An isolator's contacts must snap over however slowly the handle is turned. The drive arm links handle shaft, spring and contacts, and swings 68°. Heights are from the housing floor, radii from the arm's axis, in mm.

- Shaft: 6 square, enters from the front down to height 21.3. It is secured after the block is closed. In OFF its sides stand square to the housing, while the lever stands 34° anticlockwise of mid-swing, seen from the front.
- Housing: spigot 9.6 in diameter, 19.3 high. The cap lies at height 30 to 32.5, with a 14.6 hole. Stops 6.8 high stand at radius 17 to 34, opposite the lever.
- Yoke: 3.5 thick, on the floor. Its slot is 31 wide, and the arm must push it 13, at radius 34.
- Spring: a 3 mm hook enters from behind at radius 22, 70° clockwise from the lever, at height 14.6. The spring's leg sweeps beneath, up to height 11.3. Peak torque: 165 N × 16.7 mm, about 2.8 N m.

If a contact welds, the hand's 5 N m reaches the yoke. Parts are greased once. 4,000 a year.

Lever and stop tail share one height, but driving pin, spring arm and bearings lie at others, so the arm is a zinc die casting. Only the square socket and one thread are cut afterwards.

The driving pin is 6 mm thick. Over 68° at 34 mm radius it travels 38 mm. It crosses 25 mm of free slot first and drives the yoke for the remaining 13 mm, so it strikes about 10° past dead centre, with the spring already pushing. If a contact welds, the hand adds 5,000 / 34, about 147 N, to the spring's push.

The hub runs on the spigot below and in the cap above, which keeps it upright under the spring's side load. It stands 6.5 mm proud of the cap, so the M4 set screw for the shaft can be reached from outside.

A wing 8 mm deep carries the spring's eye and leaves the room beneath free for the spring's leg. Its bending stress is (2,800 / 22) × 11.5 / (8 × 4.1² / 6), about 65 MPa, which zinc carries. The tail is 23 mm long and meets the stops.

CAD program (build123d, mm):

```python
"""Drive arm, at mid-swing with its lever along +Y.
Z=0 is the underside of the housing's 2 mm floor, so Z is the brief's height plus 2."""

from math import radians, tan
from build123d import *

DRAFT = 0.7
CUT = Mode.SUBTRACT
SHAFT = 6
PLAY = 22
COVER_D = 32
FLOOR = 2
YOKE_T = 3.5
ARM_R, ARM_T, ARM_PIN, ARM_END, ARM_TAIL, ARM_HUB, ARM_FOOT, ARM_JOURNAL = 34, 3, 6, 3.5, 23, 15, 13, 9.6
ARM_TOP, SET_SCREW_Z, SOCKET, SOCKET_Z, EYE_R, EYE_ANGLE = 41, 37.5, SHAFT + 0.1, 23, 22, -70
THROW, ARM_Z = 90 - PLAY, FLOOR + YOKE_T + 0.3
WIRE = 3
HOOK_R = 4.8
EYE_Z = ARM_Z + ARM_T + WIRE + HOOK_R
WING_TOP = EYE_Z + 8
WING_W = 4.5
WING_ROOT = 10.5


def level(z):
    return Plane.XY.offset(z)


def post(d, z0, z1, at=((0, 0),), taper=0, mode=Mode.ADD):
    """Round bosses or holes from z0 to z1, which narrow on the way by the taper."""
    r, h = d / 2, abs(z1 - z0)
    planes = [Plane((x, y, z0), x_dir=(1, 0, 0), z_dir=(0, 0, z1 - z0)) for x, y in at]
    add([Solid.make_cone(r, r - h * tan(radians(taper)), h, plane) if taper else Solid.make_cylinder(r, h, plane) for plane in planes], mode=mode)


def pad(w, h, z0, z1, at=((0, 0),), taper=DRAFT, mode=Mode.ADD, r=0):
    """Rectangular ribs or pockets, likewise; r rounds their corners."""
    faces = [Face.make_rect(w, h, Plane((x, y, z0), x_dir=(1, 0, 0), z_dir=(0, 0, z1 - z0))) for x, y in at]
    extrude([face.fillet_2d(r, face.vertices()) if r else face for face in faces], abs(z1 - z0), taper=taper, mode=mode)


def arm_wing():
    """Reaches over the spring's lower leg; the first solid is the wing, the second the room under it."""
    with BuildPart() as wing:
        pad(WING_W, EYE_R, ARM_Z, WING_TOP, [(0, EYE_R / 2)])
        post(WIRE + 5, ARM_Z, WING_TOP, [(0, EYE_R)], DRAFT)
        post(WIRE + 0.2, EYE_Z, WING_TOP, [(0, EYE_R)], -DRAFT, CUT)
    with BuildPart() as room:
        pad(EYE_R, 2 * (EYE_R - WING_ROOT), ARM_Z, EYE_Z, [(0, EYE_R)], 2)
    return [Rot(Z=EYE_ANGLE) * solid for solid in (wing.part - room.part, wing.part & room.part)]


def arm_casting():
    with BuildPart() as p:
        with BuildSketch(level(ARM_Z)):  # a tail for the stops, and a lever out to the driving pin
            Polygon((0, -ARM_TAIL), (ARM_END, -ARM_TAIL), (ARM_END, -7), (8, 0), (2.8, ARM_R), (0, ARM_R), align=None)
            mirror(about=Plane.YZ)
        extrude(amount=ARM_T, dir=(0, 0, 1), taper=2)
        add(arm_wing()[0])
        post(ARM_HUB + 4, ARM_Z, ARM_Z + ARM_T, taper=2)
        post(2 * ARM_END, ARM_Z, ARM_Z + ARM_T, [(0, ARM_R)], 2)
        post(ARM_FOOT, ARM_Z, FLOOR, taper=1)
        post(ARM_HUB, ARM_Z, ARM_TOP, taper=DRAFT)
        pad(ARM_HUB + 3, 2, ARM_Z, COVER_D - 0.2)  # shoulders under the cap
        post(ARM_PIN, ARM_Z, FLOOR + 0.3, [(0, ARM_R)], DRAFT)
        post(ARM_JOURNAL + 0.2, FLOOR, SOCKET_Z, taper=1, mode=CUT)
    return p.part


with BuildPart() as p:
    add(arm_casting())
    with BuildSketch():  # socket for the 6 mm square shaft
        Rectangle(SOCKET, SOCKET, rotation=-THROW / 2)
    extrude(amount=ARM_TOP, mode=CUT)
    with BuildSketch(Plane.YZ.rotated((0, 0, -THROW / 2))):  # M4
        with Locations((0, SET_SCREW_Z)):
            Circle(2)
    extrude(amount=ARM_HUB, mode=CUT)

result = p.part
```
